A guide robot watches for stair edges with two small range sensors, and this part holds one of them on a deck so that its beam dips 16 degrees below level and meets the floor some 885 mm away. Measured from a line across the deck's top face, the deck has two M3 threads 13 mm behind the line and 24 mm apart, and is cut away from 4 mm ahead of it; the sensor's middle belongs 11.5 mm above the deck and 3 mm ahead of the line. The sensor weighs 8 g, has a 38 x 14 mm base with two 3.4 mm holes 30 mm apart, and sees only the jolts of indoor driving; 600 are needed a year.

The angle matters most. From 254 mm up, one degree of extra dip brings the spot about 55 mm closer, so the part has to be stiff for its size and bent true.

An L of 1.9 mm galvanised sheet, laser cut and bent once, does this without tooling. The foot is 20 mm deep and lies flat on the deck. The flange leans forward over the cut-away, at 106 degrees to the foot, so its front face points 16 degrees downward.

The width of 42 mm backs the whole sensor base with 2 mm to spare at each end. The sensor's lower edge sits 5 mm up the flange, clear of the bend's outer radius.

The sensor's holes are clear, so the flange carries the threads. M3 gets nearly four turns in 1.9 mm, ample for 8 g, and no nuts are needed behind. The foot has plain 3.4 mm holes over the deck's threads.

CAD program (CadQuery, mm):

```python
"""Edge bracket."""

import math
import cadquery as cq

GAUGE_14 = 1.9
CLEAR = {3: 3.4, 4: 4.5, 5: 5.5, 6: 6.6}  # clearance holes
EDGE_DIP = 16
EDGE_FOOT = 20
EDGE_FLANGE = 21
EDGE_UP = 12
EDGE_SIZE = (38, 14, 20)
SIDES = (-1, 1)


def sin(degrees):
    return math.sin(math.radians(degrees))


def cos(degrees):
    return math.cos(math.radians(degrees))


def both(*points):
    """Each point and its mirror image across x = 0."""
    return [(side * x, y) for x, y in points for side in SIDES]


DROP_HOLES = both((15, 0))
EDGE_FOOT_SCREWS = both((12, EDGE_FOOT - 7))

EDGE_FACE = cq.Plane(
    origin=(0, -EDGE_UP * sin(EDGE_DIP), EDGE_UP * cos(EDGE_DIP)),
    xDir=(1, 0, 0),
    normal=(0, -cos(EDGE_DIP), -sin(EDGE_DIP)),
)  # z along the beam

tip = (-EDGE_FLANGE * sin(EDGE_DIP), EDGE_FLANGE * cos(EDGE_DIP))
inside = (GAUGE_14 * cos(EDGE_DIP) / (1 + sin(EDGE_DIP)), GAUGE_14)

bracket = (
    cq.Workplane("YZ")
    .polyline([
        (EDGE_FOOT, 0),
        (0, 0),
        tip,
        (tip[0] + GAUGE_14 * cos(EDGE_DIP), tip[1] + GAUGE_14 * sin(EDGE_DIP)),
        inside,
        (EDGE_FOOT, GAUGE_14),
    ])
    .close()
    .extrude(EDGE_SIZE[0] / 2 + 2, both=True)
    .edges(cq.selectors.NearestToPointSelector((0, *inside)))
    .fillet(GAUGE_14)
    .edges(cq.selectors.NearestToPointSelector((0, 0, 0)))
    .fillet(2 * GAUGE_14)
)

foot_holes = cq.Workplane("XY").pushPoints(EDGE_FOOT_SCREWS).circle(CLEAR[3] / 2).extrude(GAUGE_14)
flange_holes = cq.Workplane(EDGE_FACE).pushPoints(DROP_HOLES).circle(3 / 2).extrude(-GAUGE_14)

result = bracket.cut(foot_holes).cut(flange_holes)
```
